Between the wheel axle and the flywheel of a push-and-go toy, one loose gear must speed the motion up 20 times in two steps. All teeth are module 0.4 with a 20° pressure angle. Along x on its fixed 1.5 mm steel pin, the axle's acetal gear lies at x 2.4 to 5.6, 9.9 mm away, with 40 teeth shifted by −0.5. The flywheel's acetal pinion lies at x −1.0 to 2.2, 9.5 mm away, with 8 teeth shifted by +0.5. Both distances are 0.1 mm under the pitch distance. A fixed post ends at x −0.5, and another gear on the same pin begins at x 6.4. A brisk push puts 17.5 N mm through the part, and it turns at about 1,600 rpm in grease. Make 300,000 a year.

The centre distances fix the teeth: 10 against the axle's 40, and 40 against the flywheel's 8, for 4 × 5 = 20. Ten standard teeth would be undercut, so the small ring is shifted by +0.5. The large one is shifted by −0.5 to match its pinion.

PA6 runs well against the acetal mates. One moulding carries both rings in the same mould half, so they stay concentric.

The large ring is 1.8 mm wide, from x −0.2 to 1.6, and clears the axle's gear by 0.8 mm. The small ring is 4.7 mm long and covers that gear's full 3.2 mm. Its teeth carry 17.5 / 2 = 9 N.

The whole gear is 6.5 mm long, which leaves 0.4 mm of end play between post and neighbour. The 1.62 mm bore runs on the pin with 0.12 mm of play.

CAD program (build123d, mm):

```python
"""Two-step gear, drawn along z, which runs the same way as x on the pin; z = 0 is the large ring's free face, at x = -0.2."""

import math
from functools import cache
from build123d import *

SHAFT_D = 1.5
SHAFT_PLAY = 0.12
MODULE, PRESSURE_ANGLE, SHIFT, BACKLASH, ROOT_FLARE = 0.4, 20, 0.5, 0.12, 0.08
STEP_TEETH = 40
STEP_TIP_D = 16.4
STEP_ROOT_D = 14.6
STEP_W = 1.8
STEP_PINION_TEETH, STEP_PINION_TIP_D, STEP_PINION_ROOT_D, STEP_PINION_W = 10, 5.1, 3.2, 4.7


def turned(profile, plane):
    """A profile of (radius, height) points turned about the plane's normal."""
    closed = [(0, profile[0][1]), *(p for p in profile if p[0]), (0, profile[-1][1])]
    face = Face(Wire.make_polygon([(r, 0, h) for r, h in closed])).rotate(Axis.Z, 37)
    return Solid.revolve(face, 360, Axis.Z).moved(plane.location)


def gear_outline(teeth, shift, tip_d, root_d):
    """Involute spur teeth, the first on +x. The pinions are shifted out; the wheels carry the backlash and flare at the root."""
    angle, pitch = math.radians(PRESSURE_ANGLE), MODULE * teeth / 2
    base, root, tip = pitch * math.cos(angle), root_d / 2, tip_d / 2
    thick = MODULE * (math.pi / 2 + 2 * shift * math.tan(angle)) - BACKLASH * (shift < 0)

    def flank(r, way, turn):
        roll = math.acos(min(base / r, 1))
        half = thick / (2 * pitch) + math.tan(angle) - angle - math.tan(roll) + roll + ROOT_FLARE / r * (shift < 0 and r < base)
        return r * math.cos(turn + way * half), r * math.sin(turn + way * half)

    start, edges = max(base, root + 0.08), []
    for turn in (2 * math.pi * i / teeth for i in range(teeth)):
        up, down = ([flank(r, way, turn) for r in (root, start, (start + tip) / 2, tip)] for way in (-1, 1))
        edges += [Edge.make_line(up[0], up[1]), Edge.make_three_point_arc(*up[1:]), Edge.make_line(up[3], down[3]),
                  Edge.make_three_point_arc(*down[:0:-1]), Edge.make_line(down[1], down[0]),
                  Edge.make_line(down[0], flank(root, -1, turn + 2 * math.pi / teeth))]
    return Face(Wire(edges))


def bore(d, low, high, at=(0, 0)):
    """A through hole with a lead-in at each end."""
    r, lead = d / 2, 0.2
    return turned([(r + lead, low), (r, low + lead), (r, high - lead), (r + lead, high)], Plane.XY).moved(Location(Vector(at)))


@cache
def make_step_gear():
    with BuildPart() as part:
        extrude(gear_outline(STEP_TEETH, -SHIFT, STEP_TIP_D, STEP_ROOT_D), STEP_W, dir=(0, 0, 1))
        extrude(Plane.XY.offset(STEP_W) * gear_outline(STEP_PINION_TEETH, SHIFT, STEP_PINION_TIP_D, STEP_PINION_ROOT_D), STEP_PINION_W, dir=(0, 0, 1))
        add(bore(SHAFT_D + SHAFT_PLAY, 0, STEP_W + STEP_PINION_W), mode=Mode.SUBTRACT)
    return part.part


result = make_step_gear()
```
